This partition separates two neighbouring bays in a module cage on an indoor switch board; three per cage, 300,000 a year. Bays are 14.0 wide at 14.25 pitch. Measure in mm from x 0 at the front edge, z 0 on the board.

Roof: z 9.45 to 9.7, slots at x 7.9 (3.0 × 0.5, set 0.075 toward +y from the partition's middle), 19.9, 31.9 and 43.9 (2.9 × 0.35). Heat sinks lie on it from x 13 back, 0.35 apart over the partition.
Floor: z 0.25 to 0.5, ending at x 34.03; slots 2.9 × 0.35 at x 8, 17.025, 27.025, and 1.9 long round the board pins.
Rear wall: x 49 to 49.25, with a slit 0.35 wide, open below, up to z 2.05. It is bent down from the roof with an inside radius of 0.25.
Board: plated 1.05 holes at x 12.025, 22.025, 32.025, 42.025, no solder.
Foil hems, 0.05 thick, reach 0.55 in along roof and floor at the mouth.

The floor's 1.9 slots each pull forward with 18 N. The partition must tie roof and floor together.

Only 0.25 mm is free between the bays, so this is one flat sheet of that thickness. I choose half-hard nickel silver, yield 450 MPa, pierced and blanked in a progressive die; its tabs are closed after fitting.

The lower edge has four pins with eyes 1.2 wide, which squeeze into the 1.05 holes. Feet 1.8 wide beside them stand on the board and take the floor's 18 N: on 0.25 × 0.25 that is 288 MPa. Behind the floor's end the sheet runs down to the board and parts the connectors too.

The front roof tab is ahead of the sinks, so it can be folded flat on the roof. The three behind it are upset flush in their slots, since a head would lift the sinks. The three floor tabs get heads 0.7 wide and 0.12 high, which leaves 0.13 over the board. A lug 2 high sits in the rear wall's slit, and notches of 0.8 × 0.2 at the front corners clear the hems.

The upper rear corner is rounded to a radius of 0.3: square at x 48.95, it would cut 0.07 into the bend between roof and rear wall.

CAD program (CadQuery, mm):

```python
"""Divider."""

import cadquery as cq

T, R = 0.25, 0.25  # sheet, inside bend radius
BAY_H, BAY_L = 8.95, 49.0
FLOOR_Z = 0.5  # top of the floor
ROOF_Z = FLOOR_Z + BAY_H
REAR_X = BAY_L + T / 2  # middle of the rear wall
PLAY = 0.05  # a side, round tabs
PIN_PITCH = 10
PIN_XS = {s: [REAR_X - first + PIN_PITCH * i for i in range(4)] for s, first in ((1, 37.1), (-1, 32.1))}  # for the cage's side walls at +y (1) and -y (-1); the divider's pins stand as those at +y
PIN_L, PIN_W, PIN_NECK, PIN_TIP, PIN_R = 2.4, 1.35, 0.8, 0.4, 1.2  # 1.2 over the rounded flanks
NECK_L, EYE_Z, EYE_L, EYE_W = 0.2, -1.05, 1.4, 0.5
STANDOFF_W = 1.8
PIN_SIDE = [(PIN_NECK / 2, 0), (PIN_NECK / 2, -NECK_L), (PIN_W / 2, EYE_Z), (PIN_TIP / 2, -PIN_L)]
EAR_W = 4
EAR_XS = {s: [8, *[x + PIN_PITCH / 2 for x in xs[:2]]] for s, xs in PIN_XS.items()}
FLOOR_L = EAR_XS[-1][-1] + EAR_W / 2  # open behind this for the host's connectors (SFF-8083)
TAB_XS, TAB_W = [7.9 + 12 * i for i in range(4)], 2.5
FLOOR_TAB_XS = EAR_XS[1]
FOLD_L, TAB_R = 0.9, 0.3
HEAD_W, HEAD_H = 0.7, 0.12  # staked under the floor, clear of the board
SLOT_W = T + 2 * PLAY
LUG_H = 2  # in a slit of the rear wall
HEM_NOTCH_L, HEM_NOTCH_H = 0.8, 0.2
CORNER_R = R + PLAY  # upper rear corner, clear of the bend between roof and rear wall


def eye_pin():
    eye = cq.Workplane("XZ", origin=(0, 0, EYE_Z)).slot2D(EYE_L, EYE_W, 90).extrude(T, both=True)
    return (
        cq.Workplane("XZ")
        .polyline([(-u, z) for u, z in PIN_SIDE] + PIN_SIDE[::-1])
        .close()
        .extrude(T / 2, both=True)
        .edges("|Y")
        .filter(lambda e: abs(e.Center().z - EYE_Z) < 0.01)
        .fillet(PIN_R)
        .cut(eye)
    )


def wall_foot(end, pin_xs):
    """What the divider has below the floor's top: skirt, standoffs and pins."""
    foot = (
        cq.Workplane("XZ")
        .moveTo(FLOOR_L + PLAY, 0)
        .rect(end - FLOOR_L - PLAY, FLOOR_Z, centered=False)
        .extrude(T / 2, both=True)
    )
    standoff = cq.Workplane("XY").box(STANDOFF_W, T, FLOOR_Z, centered=(True, True, False))
    pin = standoff.union(eye_pin())
    for x in pin_xs:
        foot = foot.union(pin.translate((x, 0, 0)))
    return foot


def fold_tab():
    """Stands on a divider's edge at z = 0, passes through the roof and is folded flat on it."""
    return (
        cq.Workplane("YZ")
        .moveTo(-T / 2, -T)
        .lineTo(-T / 2, 0)
        .tangentArcPoint((T / 2 + R, R + T), relative=False)
        .lineTo(FOLD_L, R + T)
        .lineTo(FOLD_L, R)
        .lineTo(T / 2 + R, R)
        .tangentArcPoint((T / 2, 0), relative=False)
        .lineTo(T / 2, -T)
        .close()
        .extrude(TAB_W / 2, both=True)
        .faces(">Y")
        .edges("|Z")
        .fillet(TAB_R)
    )


def stake_tab(head_h):
    """Stands on a divider's edge at z = 0 and is upset until it fills its slot: flush, or with a head."""
    tab = cq.Workplane("XY").box(TAB_W, SLOT_W, T, centered=(True, True, False))
    if head_h:
        head = cq.Workplane("XY", origin=(0, 0, T)).box(TAB_W, HEAD_W, head_h, centered=(True, True, False))
        tab = tab.union(head)
    return tab


divider = (
    cq.Workplane("XZ")
    .moveTo(0, FLOOR_Z)
    .rect(BAY_L - PLAY, BAY_H, centered=False)
    .extrude(T / 2, both=True)
    .faces(">X")
    .edges(">Z")
    .fillet(CORNER_R)
    .union(wall_foot(BAY_L - PLAY, PIN_XS[1]))
)
lug = (
    cq.Workplane("XZ")
    .moveTo(BAY_L - PLAY, 0)
    .rect(T + PLAY, LUG_H, centered=False)
    .extrude(T / 2, both=True)
)
hem_notches = (
    cq.Workplane("XZ")
    .pushPoints([(0, FLOOR_Z), (0, ROOF_Z)])
    .rect(2 * HEM_NOTCH_L, 2 * HEM_NOTCH_H)
    .extrude(T, both=True)
)
divider = divider.union(lug).cut(hem_notches)

divider = divider.union(fold_tab().translate((TAB_XS[0], 0, ROOF_Z)))
# the tabs between the sinks end flush with the roof
for x in TAB_XS[1:]:
    divider = divider.union(stake_tab(0).translate((x, 0, ROOF_Z)))
floor_tab = stake_tab(HEAD_H).rotate((0, 0, 0), (0, 1, 0), 180)
for x in FLOOR_TAB_XS:
    divider = divider.union(floor_tab.translate((x, 0, FLOOR_Z)))

result = divider
```
